- Body of an eight-way vehicle fuse box, 100,000 a year. It carries fuses, contacts and cover on a flat panel.
- Datum: panel z = 0, box centre x = y = 0.
- Fuses: eight across the box, 10 mm apart in x. Body 19.05 x 5.08 mm, resting at z = 21; blades 5.21 x 0.66 mm at y = ±4.635.
- Sixteen sprung contacts of 0.8 mm strip, one per blade, the other row turned half round. Each has, with x from the blade's plane: width x -3.2 to 2.4; U-shaped foot with its underside at z 5.6, y 1.1 to 8.1; post against the outer wall at y 11.8, up to z 14.5; jaw up to z 19.4; tab leaving sideways at x 2, z 2.3 to 11, with a bead 0.25 mm high on its -x face at z 5.55 to 7.05.
- Loads per contact: 60 N along the tab, 30 N up or down.
- Cover: rim opening 80.8 x 25.2 mm, standing at z = 18.6. Hooks 6.8 mm wide at y = 7 (right) and -7 (left) catch at x = ±44.5, z = 12.3.
- Two M4 screws, 9 mm washers.
- 100 °C, UL 94 V-0.

Live metal at 100 °C and V-0 call for a stiff flame-retardant resin: PBT-GF30 V0, injection moulded.

Everything opens up or down, so the mould needs no side cores. Pockets and tab slots are open below, and each latch window runs on down through the ear so that a core from below forms the catch.

Pockets 8.4 mm wide leave 1.6 mm walls at the 10 mm pitch. Near the top they narrow to y = 10.8, because the neck inside the cover is only 24.8 mm wide and would otherwise keep a wall of less than 0.6 mm.

Two ribs inside each contact's foot take the pull of a fuse. The outer one reaches down past the foot's edge and takes the wire's 60 N at 47 MPa. Eight 5 mm heads, heat staked after the contacts are in, each clamp two feet against the push of a fuse. A finished head overhangs the pockets and would bar the contacts, so each is moulded as a stud under the middle wall, 3.6 x 1.9 mm at its root and 3.7 mm long: its 24.6 mm³, draft taken off, fills the head's 24 mm³, and it passes between the two feet, 2.27 mm apart.

Blade entries are chamfered down to 1.12 mm. Hollow ends keep the walls even.

The model, in CadQuery:

```python
"""Base as moulded, with the studs for its heads."""

from math import atan, degrees, radians, tan
import cadquery as cq

WAYS, PITCH = 8, 10
DRAFT, FINE_DRAFT, SHUT = 1, 0.5, 2.5  # usual, on deep cores and polished walls, and where steel shuts on steel
FIT, CLEAR = 0.05, 0.3  # where a contact bears on the base, and where it only passes it
LENGTH, WIDTH = 121, 27.5
BLOCK_L, BLOCK_H, BLOCK_R, SLOPE_L, SLOPE_H = 89.5, 18.6, 1.5, 3.3, 4
NECK_L, NECK_W, NECK_R, DECK_Z = 80.4, 24.8, 1, 22.5
EAR_T, EAR_W, EAR_R, EAR_EDGE = 3, 18, 5, 0.4
HOLE_D, HOLE_AT = 5, (53, -2.5)  # for M4 screws
MARK_D, MARK_DEPTH, MARK_AT = 6, 0.15, (-55.5, -6)
LATCH_Y, CATCH_Z, WINDOW_X, WINDOW_L, WINDOW_W = 7, 12.3, 44, 4.6, 9
SLOT_W, MOUTH_R = 1.05, 0.7
NECK_LEAD = 0.8
LEAD_ANGLE = 30
HOLLOW_X, HOLLOW_L, HOLLOW_W, HOLLOW_H, HOLLOW_CORNER = 41.7, 2.6, 24, 16, 1.4  # cores out each end
SEAT_L, SEAT_W, SEAT_Z, BLADE_PITCH = 19.6, 5.6, 21, 9.27
ENTRY_L, ENTRY_W, ENTRY_LEAD = 6.2, 1.7, 0.5
POCKET_W, POCKET_Y, ROOF_Z = 8.4, (0.9, 12), 19.7
EAVE_Y, EAVE_Z = 10.8, (14.5, 17)
RIB_T, GUARD_X, GUARD_H = 1.6, 2.1, 2
STUD_L, STUD_H = 3.6, 3.7  # heat staked to a head 5 mm across and 1.2 mm high, which also wraps 0.5 mm up round the bows
STRIP = 0.8
BEND_R = 1.6
TAB_X = 2
TAB_Z = 6.3
SHOULDER_Z = 11
BEAD_W = 1
BEAD_H = 0.25
BOW_L, BOW_Z, BOW_FLAT = 7, 5.6, 0.8  # the U that carries both leaves
LEAF_W = 5.4


def lean(height, angle=DRAFT):
    return height * tan(radians(angle))


WAY_X = [(i - (WAYS - 1) / 2) * PITCH for i in range(WAYS)]
SLOT_Z = SHOULDER_Z + CLEAR
JAW_Y = BLADE_PITCH / 2
BOW_W = 2 * (STRIP + BEND_R) + BOW_FLAT
BOW_X = TAB_X + STRIP / 2 - BOW_W / 2


def both_ends(part):
    """The part, and the same turned half round."""
    return part.union(part.rotate((0, 0, 0), (0, 0, 1), 180))


def rounded(length, width, radius):
    """A rectangle with rounded corners."""
    return cq.Sketch().rect(length, width).vertices().fillet(radius)


def bow_bar(width, radius, length):
    """A bar along Y with rounded edges, standing on z = 0."""
    return cq.Workplane().box(width, length, width, centered=(True, True, False)).edges("|Y").fillet(radius)


def seat_ribs():
    """A rib at each end of a contact. They reach into its bow, which seats on them; the outer one also takes the wire's pull."""
    near, far = JAW_Y - LEAF_W / 2 - CLEAR, JAW_Y + LEAF_W / 2 + CLEAR
    front = POCKET_Y[1]
    flare = 2 * lean(ROOF_Z - BOW_Z, FINE_DRAFT)
    ribs = (
        cq.Workplane(origin=(BOW_X, 0, ROOF_Z))
        .moveTo(0, near / 2)
        .rect(RIB_T + flare, near + flare)
        .moveTo(0, (far + front) / 2)
        .rect(RIB_T + flare, front - far + flare)
        .extrude(BOW_Z - ROOF_Z, taper=FINE_DRAFT)
    )
    bow = (
        cq.Workplane()
        .box(BOW_W, PITCH, BEND_R, centered=(True, True, False))
        .cut(bow_bar(BOW_W - 2 * STRIP, BEND_R, PITCH).translate((0, 0, STRIP)))
        .translate((BOW_X, JAW_Y + BOW_L / 2 + FIT - PITCH / 2, BOW_Z))
    )
    return ribs.cut(bow)


def pocket():
    """The room for one contact, open below. A guard behind each leaf keeps it from being overbent."""
    back, front = POCKET_Y
    room = (
        cq.Workplane(origin=(0, (back + front) / 2, 0))
        .rect(POCKET_W, front - back)
        .extrude(ROOF_Z, taper=FINE_DRAFT)
    )
    eave = (
        cq.Workplane("YZ")
        .polyline([
            (front, EAVE_Z[0]),
            (front, ROOF_Z),
            (EAVE_Y - lean(ROOF_Z - EAVE_Z[1]), ROOF_Z),
            (EAVE_Y, EAVE_Z[1]),
        ])
        .close()
        .extrude(POCKET_W, both=True)
    )
    guards = (
        cq.Workplane(origin=(0, JAW_Y, ROOF_Z))
        .rarray(2 * GUARD_X + POCKET_W / 2, 1, 2, 1)
        .rect(POCKET_W / 2, RIB_T)
        .extrude(-GUARD_H, taper=DRAFT)
    )
    return room.cut(eave).cut(seat_ribs()).cut(guards)


def tab_slot():
    """The slot in the side wall, with a rounded mouth, and wider below to pass the bead."""
    top, step = SLOT_Z, TAB_Z + BEAD_W / 2 + BEAD_H + CLEAR
    near, far = TAB_X - SLOT_W / 2, TAB_X + SLOT_W / 2
    return (
        cq.Workplane("XZ", origin=(0, WIDTH - EAVE_Y, 0))
        .polyline([
            (TAB_X + POCKET_W / 4, -MOUTH_R),
            (TAB_X + POCKET_W / 4, 0),
            (far + lean(top, FINE_DRAFT), 0),
            (far, top),
            (near, top),
            (near - lean(top - step, FINE_DRAFT), step + 2 * BEAD_H),
            (near - BEAD_H, step),
            (near - BEAD_H - lean(step, FINE_DRAFT), 0),
            (TAB_X - POCKET_W / 4, 0),
            (TAB_X - POCKET_W / 4, -MOUTH_R),
        ])
        .close()
        .extrude(WIDTH - 2 * EAVE_Y)
        .edges("|Y")
        .edges(cq.selectors.BoxSelector((TAB_X - SLOT_W, 0, -0.1), (TAB_X + SLOT_W, WIDTH, 0.1)))
        .fillet(MOUTH_R)
    )


def end_hollow():
    """The hollow behind an end wall, whose roof follows the slope."""
    return (
        cq.Workplane(origin=(HOLLOW_X, 0, 0))
        .rect(HOLLOW_L, HOLLOW_W)
        .extrude(HOLLOW_H, taper=DRAFT)
        .faces(">Z")
        .edges(">X")
        .chamfer(HOLLOW_CORNER)
    )


def latch_window():
    """The window under a catch, which runs on down through the ear."""
    return (
        cq.Workplane(origin=(WINDOW_X, LATCH_Y, 0))
        .rect(WINDOW_L, WINDOW_W)
        .extrude(CATCH_Z, taper=SHUT)
    )


def moulded_block():
    """The block, with a slope at each end and rounded corners."""
    slope_top = BLOCK_L / 2 - lean(BLOCK_H) - SLOPE_L
    slope_foot = BLOCK_L / 2 - lean(BLOCK_H - SLOPE_H)
    beyond = 2 * slope_foot - slope_top
    slope = (
        cq.Workplane("XZ")
        .polyline([(slope_top, BLOCK_H), (beyond, BLOCK_H - 2 * SLOPE_H), (beyond, BLOCK_H)])
        .close()
        .extrude(WIDTH, both=True)
    )
    return (
        cq.Workplane()
        .rect(BLOCK_L, WIDTH)
        .extrude(BLOCK_H, taper=DRAFT)
        .cut(both_ends(slope))
        .edges()
        .filter(lambda e: e.BoundingBox().zlen > 1)
        .fillet(BLOCK_R)
    )


def moulded_neck():
    """The neck, with a lead all round its deck."""
    lead_h = NECK_LEAD / lean(1, LEAD_ANGLE)
    lead_z = DECK_Z - lead_h
    inset = lean(lead_z - BLOCK_H)
    neck = (
        cq.Workplane(origin=(0, 0, BLOCK_H))
        .placeSketch(rounded(NECK_L, NECK_W, NECK_R))
        .extrude(lead_z - BLOCK_H, taper=DRAFT)
    )
    lead = (
        cq.Workplane(origin=(0, 0, lead_z))
        .placeSketch(rounded(NECK_L - 2 * inset, NECK_W - 2 * inset, NECK_R - inset))
        .extrude(lead_h, taper=degrees(atan((NECK_LEAD + lean(lead_h)) / lead_h)))
    )
    return neck.union(lead)


def moulded_base():
    """The base, with a stud for each way."""
    lead = 2 * lean(ENTRY_LEAD, LEAD_ANGLE)
    base = moulded_block().union(moulded_neck())

    # The ears, with a fixing hole each, and a latch window at each end
    end = [(BLOCK_L / 2, -WIDTH / 2), (LENGTH / 2, -EAR_W / 2), (LENGTH / 2, EAR_W / 2), (BLOCK_L / 2, WIDTH / 2)]
    plan = cq.Sketch().polygon([*end, *[(-x, -y) for x, y in end], end[0]]).vertices().fillet(EAR_R)
    ears = cq.Workplane().placeSketch(plan).extrude(EAR_T, taper=DRAFT).faces(">Z").edges().fillet(EAR_EDGE)
    mark = cq.Workplane(origin=(*MARK_AT, EAR_T)).circle(MARK_D / 2).extrude(-MARK_DEPTH)
    holes = both_ends(cq.Workplane(origin=(*HOLE_AT, 0)).circle(HOLE_D / 2).extrude(2 * EAR_T, both=True))
    base = (
        base.union(ears)
        .cut(mark)
        .cut(holes)
        .cut(both_ends(end_hollow()))
        .cut(both_ends(latch_window()))
    )

    # Fuse seats, each with two chamfered blade entries
    seats = (
        cq.Workplane(origin=(0, 0, DECK_Z))
        .rarray(PITCH, 1, WAYS, 1)
        .rect(SEAT_W, SEAT_L)
        .extrude(SEAT_Z - DECK_Z, taper=DRAFT)
    )
    entry_leads = (
        cq.Workplane(origin=(0, 0, SEAT_Z))
        .rarray(PITCH, BLADE_PITCH, WAYS, 2)
        .rect(ENTRY_W, ENTRY_L)
        .extrude(-ENTRY_LEAD, taper=LEAD_ANGLE)
    )
    entries = (
        cq.Workplane(origin=(0, 0, SEAT_Z))
        .rarray(PITCH, BLADE_PITCH, WAYS, 2)
        .rect(ENTRY_W - lead, ENTRY_L - lead)
        .extrude(-2 * (SEAT_Z - ROOF_Z))
    )
    base = base.cut(seats).cut(entry_leads).cut(entries)

    # A pocket and a slot for each contact; the middle wall ends at the bows, and only the studs go on down
    contact_rooms = both_ends(pocket().union(tab_slot()))
    for x in WAY_X:
        base = base.cut(contact_rooms.translate((x, 0, 0)))
    bow_gaps = (
        cq.Workplane()
        .rarray(PITCH, 1, WAYS, 1)
        .rect(POCKET_W, BOW_L)
        .extrude(BOW_Z, taper=FINE_DRAFT)
    )
    studs = (
        cq.Workplane(origin=(0, 0, BOW_Z))
        .rarray(PITCH, 1, WAYS, 1)
        .rect(STUD_L, PITCH)  # the pockets give a stud the thickness of the wall
        .extrude(-STUD_H, taper=FINE_DRAFT)
    )
    return base.cut(bow_gaps.cut(studs))


result = moulded_base()
```
